Please design the lid for the upper arm of a kiosk robot. It closes an aluminium casting over two joints' electronics, keeps out splashes (IP54) and comes off for service.

Datum: first joint's axis at x = 0, y = 0; second at x = 280. The casting's flat rim lies at z = 62. Its outline is rounded to 45 mm radius about the first axis and 43 mm about the second. M3 threads, 8 mm deep, open in the rim plane at (−38, 0), (22, ±32), (150, ±32) and (305, ±27). A 1 mm foam gasket lies on the rim and should be squeezed to 0.7 mm.

The first joint's board and wiring reach z = 85 within 25 mm of its axis, and the wires need a few millimetres above that. The board itself is 66 mm across, with its top at z = 74. The arm may warm by 30 K. Customers see this part. We need 1,500 a year.

The lid carries no load but is large, curved and in view, so I mould it in ABS with a 2.6 mm wall. Its back rises to z = 96, which leaves the wires their room. The tightest spot is the boss at x = −38, 4.2 mm in radius at the board's height: it passes the board's edge by 38 − 4.2 − 33 = 0.8 mm, and the play of its screw lets it come at most 0.6 mm nearer.

Seven bosses stand on the casting with 5.6 mm feet, 0.7 mm proud of the lid's edge. The feet set the gasket's squeeze, as long as the screws are pulled gently: 0.15 N m above their running torque gives 0.15 / (0.2 × 0.003) = 250 N, or 23 MPa on the 11 mm² that a slot leaves under a screw's head, a little over half of what ABS bears. The 1 N m usual for an M3 in metal would crush it. Deep wells put the screw heads at z = 68, so an M3 x 12 has 6 mm of thread.

ABS grows more than aluminium: over the 188 mm from the middle screws to the far one, 57 × 10⁻⁶ × 188 × 30 gives 0.3 mm. So the pair at x = 150 has round holes and locates the lid. The other five are slots, 0.6 mm longer along the arm, which also take up moulding shrinkage; their wells have 6.3 mm floors. A 6 mm wide flat at the tip gives the gate a place to be trimmed. Six shallow flutes, 0.7 mm deep, run along the back.

CAD program (build123d, mm):

```python
"""Upper arm cover."""

import math
from collections import namedtuple
from functools import cache
from build123d import *

UPPER_ARM = 280
FOREARM = 225
J2_SEAM, J3_SEAM = 64, 46  # of the arm's first and second joint; only their difference counts here
BASE_R, ELBOW_R, WRIST_R = 45, 43, 35
COVER_WALL = 2.6
STOCK = 1.5  # on the machined faces of castings
PRINT = 25  # the prism that cuts the cover from the skin reaches so far past it
BOSS_D = 8.4
WELL_D = 6
END_SLOT, END_WELL_D = 0.6, 6.3  # the middle screws locate a long cover; at its ends the holes are so much longer, and the wells' floors so wide
NOTCH_W, NOTCH_SILL = 3, 1  # not on this cover: on the forearm's, two wells graze the skin, and their lips end in a land so far over the seat
GATE_W, GATE_T = 6, 1.6  # the covers' edge gates, 60% of the wall deep
COVER_GAP, COVER_FOOT = 0.7, 5.6  # the covers stand on feet round their screws
Arm = namedtuple("Arm", "length r1 r2 step belly waist back blend corner rim floor screws clips ribs flutes notched", defaults=[False])
UPPER = Arm(UPPER_ARM, BASE_R, ELBOW_R, J3_SEAM - J2_SEAM, belly=19, waist=57, back=96, blend=18, corner=32, rim=62, floor=6,
            screws=[(-38, 0), (22, 32), (22, -32), (150, 32), (150, -32), (305, 27), (305, -27)], clips=[(95, 0), (185, 0)], ribs=[95, 150, 185],
            flutes=[[(-8, 27), (90, 29), (165, 28), (245, 23)], [(-22, 20), (90, 20), (170, 19), (262, 11)], [(-25, 12), (80, 12), (150, 10), (222, 9)],
                    [(-20, 3), (45, 4), (100, 2), (160, 0)], [(5, -9), (90, -8), (150, -11), (230, -16)], [(-10, -19), (85, -20), (180, -22), (272, -27)]])
FORE = Arm(FOREARM, ELBOW_R, WRIST_R, 0, belly=24.5, waist=52, back=88, blend=12, corner=27, rim=56, floor=6, notched=True,
           screws=[(-35, 0), (14, 33), (14, -33), (121, 29), (121, -29), (245, 22.5), (245, -22.5)], clips=[(80, 0), (160, 0)], ribs=[80, 121, 160],
           flutes=[[(25, -25), (100, -22), (170, -19), (240, -14)], [(-12, -22), (55, -15), (120, -7), (215, -4)], [(-10, -9), (55, -3), (120, 4), (225, 6)],
                   [(-10, 8), (55, 13), (120, 15), (235, 14)]])
FLUTE_WIDTH, FLUTE_DEPTH = 7, 0.7
ROUND = 0.5523  # the fullness of a circle
UP = (Align.CENTER, Align.CENTER, Align.MIN)


def chamfered(corners):
    """An outline of (r, z) points; a third number breaks that corner by so much."""
    points = []
    for before, (r, z, *size), after in zip(corners[-1:] + corners, corners, corners[1:] + corners[:1]):
        here = Vector(r, z)
        points += [tuple(here + (Vector(*p[:2]) - here).normalized() * size[0])[:2] for p in (before, after)] if size else [(r, z)]
    return points


def turned(corners):
    with BuildPart() as part:
        with BuildSketch(Plane.XZ):
            with BuildLine():
                Polyline(chamfered(corners), close=True)
            make_face()
        revolve(axis=Axis.Z)
    return part.part


Section = namedtuple("Section", "inner middle outer half inner_full outer_full")  # three (x, z) points, the half width at the middle one, and how full each side is


def skin(stretches):
    """A smooth solid, symmetric about XZ. Each stretch runs from its first section to its last, steered by those between."""
    def quarter(s, side, outer):
        (x, z), (mx, mz), y, full = s.outer if outer else s.inner, s.middle, side * s.half, s.outer_full if outer else s.inner_full
        return [(mx, y, mz), (mx + full * (x - mx), y, mz + full * (z - mz)), (x, full * y, z), (x, 0, z)]

    quarters = [(side, outer) for side in (1, -1) for outer in (False, True)]
    faces = [Face.make_bezier_surface([quarter(s, *q) for s in stretch]) for stretch in stretches for q in quarters]
    faces += [Face(Wire([Edge.make_bezier(*quarter(s, *q)) for q in quarters])) for s in (stretches[0][0], stretches[-1][-1])]
    return Solid(Shell(faces)).fix()


def neck(x, z, r, way=1, full=None):
    return Section((x + way * r, z), (x, z), (x - way * r, z), r, full or ROUND, full or ROUND)


def taper(a, b):
    """From a to b, leaving and arriving parallel to X."""
    def at(share, like):
        return Section(*[(p[0] + share * (q[0] - p[0]), own[1]) for p, q, own in zip(a[:3], b[:3], like[:3])], *like[3:])

    return [a, at(0.15, a), at(0.5, b), b]


def bend(a, b, radii):
    """The square corner from a neck a to a span b, with these radii inside, along the widest line and outside."""
    def pull(leg, r):
        return math.copysign(min(max(1.17 * r - abs(leg) / 4, 0.05 * abs(leg)), 0.75 * abs(leg)), leg)

    rails = [[(x0, z0), (x0, z1 - pull(z1 - z0, r)), (x0, z1), (x0 + pull(x1 - x0, r), z1), (x1, z1)] for (x0, z0), (x1, z1), r in zip(a, b, radii)]
    return [Section(*points, *[u + share * (v - u) for u, v in zip(a[3:], b[3:])]) for *points, share in zip(*rails, (0, 0, 0.5, 1, 1))]


@cache
def arm_skin(length, wall=0):
    """Upper arm or forearm: x along the link, z from the first seam to the back of the cover. With wall, the room inside."""
    a = UPPER if length == UPPER_ARM else FORE

    def span(x, r):
        return Section((x, a.belly + wall), (x, a.waist), (x, a.back - wall), r - wall, 0.58, 0.62)

    first, last = neck(0, a.belly - a.blend, a.r1 - wall), neck(a.length, a.belly - a.blend, a.r2 - wall, -1)
    start, end = span(a.r1 + a.blend + 8, a.r1), span(a.length - a.r2 - a.blend - 8, a.r2)
    radii = (a.blend + wall, 12, a.corner - wall)
    return skin([[neck(0, -STOCK, first.half), first], bend(first, start, radii), taper(start, end), bend(last, end, radii)[::-1],
                 [last, neck(a.length, a.step - STOCK, last.half, -1)]])


def across(corners, radius):
    """A prism through a whole link, from an outline in XZ; its corners with a third entry are rounded."""
    with BuildPart() as prism:
        with BuildSketch(Plane.XZ) as side:
            with BuildLine():
                Polyline([c[:2] for c in corners], close=True)
            make_face()
            for x, z, grow in (c for c in corners if len(c) > 2):
                fillet(side.vertices().sort_by_distance((x, z, 0))[0], radius + grow)
        extrude(amount=BASE_R + PRINT, both=True)
    return prism.part


def arm_opening(a, lift, reach=PRINT):
    """The side of the seam on which the cover lies."""
    x0, x1 = -a.r1 - reach, a.length + a.r2 + reach
    return across([(x0, a.rim + lift), (x1, a.rim + lift), (x1, a.back + reach), (x0, a.back + reach)], 0)


def outward(x, y, length):
    """The angle at which the wall lies nearest, in a link whose axes stand at 0 and length."""
    return math.degrees(math.atan2(y, x - min(max(x, 0), length)))


def flute(body, line):
    """A shallow scoop in the back of body: a crease along line that fades out sideways and at both ends."""
    path, blades = Edge.make_spline([Vector(p) for p in line]), []
    side = math.copysign(1, path.position_at(0.5).Y)
    for k in range(9):
        x, y, _ = path.position_at(k / 8)
        point, normal = max(body.find_intersection_points(Axis((x, y + 0.01, 0), (0, 0, 1))), key=lambda hit: hit[0].Z)
        along = Vector(0, normal.Z, -normal.Y).normalized() * side
        depth = (FLUTE_DEPTH + 0.3) * math.sin(math.pi * k / 8) ** 0.7 - 0.3
        root = point - normal * depth
        blades.append(Wire.make_polygon([root, root + along * 1.5 * FLUTE_WIDTH + normal * 0.2, root + (normal - along) * 2]))
    return Solid.make_loft(blades)


Cover = namedtuple("Cover", "outside room opening")


def slotted_well(rim, seat):
    """A screw well whose hole is a slot along the arm, for the moulding's shrinkage and its growth in the warm."""
    with BuildPart() as well:
        with BuildSketch(Plane.XY.offset(seat)):
            SlotCenterToCenter(END_SLOT, 3.7)
        extrude(amount=rim - 1 - seat, taper=0.6)
        add(turned([(0, seat), (END_WELL_D / 2, seat), (WELL_D / 2 + 0.5, seat + 30), (0, seat + 30)]))
    return well.part


def cover_faces(outer, inner, opening, screws, rim, floor, flutes=(), recesses=(), pads=(), slotted=()):
    """Both sides of a moulded cover: the outside with its flutes and screw wells, and the room with its bosses. rim: where the bosses stand on the casting."""
    seat = rim + floor
    well = turned([(0, rim - 1), (1.65, rim - 1), (1.8, seat), (WELL_D / 2, seat), (WELL_D / 2 + 0.5, seat + 30), (0, seat + 30)])
    post = turned([(0, rim - 1), (BOSS_D / 2 - 0.3, rim - 1), (BOSS_D / 2 + 0.9, rim + 45), (0, rim + 45)])
    wells = [Pos(x, y) * (slotted_well(rim, seat) if (x, y) in slotted else well) for x, y in screws]
    with BuildPart() as outside:
        add(outer)
        for cut in [flute(outer, line) for line in flutes] + wells + list(recesses):
            add(cut, mode=Mode.SUBTRACT)
    with BuildPart() as room:
        add(inner)
        for feature in [Pos(x, y) * post for x, y in screws] + list(pads):
            add(feature, mode=Mode.SUBTRACT)
    with BuildPart() as side:
        add(opening)
        with Locations([(x, y, rim) for x, y in screws]):
            Cylinder(COVER_FOOT / 2, 2 * COVER_GAP, align=UP)
    return Cover(outside.part, room.part, side.part)


def well_notch(a, x, y):
    """Opens a screw well toward the skin, where its lip would run out as a fin."""
    with BuildPart() as notch:
        with BuildSketch(Plane.XY.offset(a.rim + a.floor + NOTCH_SILL)):
            with Locations(Pos(x, y) * Rot(0, 0, outward(x, y, a.length))):
                SlotCenterPoint((WELL_D / 2, 0), (0, 0), NOTCH_W)
        extrude(amount=2 * WELL_D, taper=-5)
    return notch.part


def arm_cover(a):
    notches = [well_notch(a, x, y) for x, y in a.screws if a.notched and x > a.length]
    return cover_faces(arm_skin(a.length), arm_skin(a.length, COVER_WALL), arm_opening(a, COVER_GAP), a.screws, a.rim, a.floor, a.flutes, notches,
                       slotted=[(x, y) for x, y in a.screws if not a.r1 < x < a.length - a.r2])


cover = arm_cover(UPPER)
rim = UPPER.rim

with BuildPart() as shell:
    add(cover.outside)
    add(cover.opening, mode=Mode.INTERSECT)
    add(cover.room, mode=Mode.SUBTRACT)
    if rim:
        with Locations((shell.part.bounding_box().min.X - 0.05, 0, rim + COVER_GAP)):
            Box(1.5, GATE_W, GATE_T, align=(Align.MIN, Align.CENTER, Align.MIN))

result = shell.part
```
